- A shroud round the propeller of an underwater thruster, held by the thruster's pod.
- z = 0 is the pod's aft end face; z runs forward, the way the vehicle travels.
- Propeller: 242 mm across, blades from z −37 to −13, on a hub 44 mm across from z −41 to −7. The pod's bearings take its thrust.
- Pod: 70 mm across from z 0 to 21, wider ahead of that. Three M4 threads in its end face on a 50 mm circle, at 30°, 150° and 270°. A 15 mm shaft leaves through the middle.
- A wire guard stands on the shroud's front edge: three 6 mm rods along z at radius 131, at 90°, 180° and 270°, ending at z 45.
- Sea water, knocks on deck.
- Ten needed a year.

Ring, struts and hub have to hold a small gap to the blades, so I make them as one piece. PA12 powder printing does that without cores or a mould.

The bore is 246 mm, 2 mm clear of the blade tips. Ahead of the blades it flares to about 262 mm to draw water in, and the wall tapers to 3 mm at the tail.

Six elliptical struts, 19.6 mm long in the stream and 9 mm thick, join the ring to the hub. They begin just forward of z = 0, which keeps them 13 mm from the blades.

The hub is a cup that slides over the pod's 70 mm end with 0.2 mm of room at the radius, so it centres the ring. Three countersunk M4 screws hold it. Sockets of 6.2 mm in the front edge take the guard's rods.

The model, in CadQuery:

```python
"""Duct."""

import math
import cadquery as cq

ROD_D = 6
HUB_R = 35
HUB_SCREW_R = 25
PROP_R = 121
TIP_GAP = 2
DUCT_SECTION = [(123, -50), (123, -20), (123, 20), (125, 48), (131, 65), (137, 55), (136, 20), (131, -20), (126, -50)]
STRUTS = 6
STAY_ANGLES = (90, 180, 270)
STAY_R = 131
STAY_END = 45
HUB_HOLE_D = 4.5
HUB_SINK_D = 9.16

# the hub that is screwed to the pod's aft end
hub = (
    cq.Workplane("XZ")
    .polyline([(13, -5), (HUB_R + 1, -5), (HUB_R + 6, 2), (HUB_R + 6, 20), (HUB_R + 0.2, 20), (HUB_R + 0.2, 0), (13, 0)])
    .close()
    .revolve(360, (0, 0, 0), (0, 1, 0))
    .faces("<Z")
    .workplane(origin=(0, 0, 0))
    .polarArray(HUB_SCREW_R, 90, 360, 3)
    .cskHole(HUB_HOLE_D, HUB_SINK_D, 90)
)

duct = (
    cq.Workplane("XZ")
    .moveTo(*DUCT_SECTION[0])
    .lineTo(*DUCT_SECTION[2])
    .spline(DUCT_SECTION[3:], tangents=[(0, 1), (-0.15, -1)], includeCurrent=True)
    .close()
    .revolve(360, (0, 0, 0), (0, 1, 0))
)

# its struts
strut = (
    cq.Workplane("YZ", origin=(HUB_R + 2, 0, 10))
    .ellipse(4.5, 9.8)
    .extrude(PROP_R + TIP_GAP + 2 - HUB_R)
)
for k in range(STRUTS):
    hub = hub.union(strut.rotate((0, 0, 0), (0, 0, 1), 360 * k / STRUTS))
duct = duct.union(hub)

# blind holes for the stays, with their drill points
stay_r = (ROD_D + 0.2) / 2
stay_hole = (
    cq.Workplane("XZ")
    .polyline([(0, STAY_END - stay_r / math.tan(math.radians(59))), (stay_r, STAY_END), (stay_r, 71), (0, 71)])
    .close()
    .revolve(360, (0, 0, 0), (0, 1, 0))
    .translate((STAY_R, 0, 0))
)
for a in STAY_ANGLES:
    duct = duct.cut(stay_hole.rotate((0, 0, 0), (0, 0, 1), a))

result = duct
```
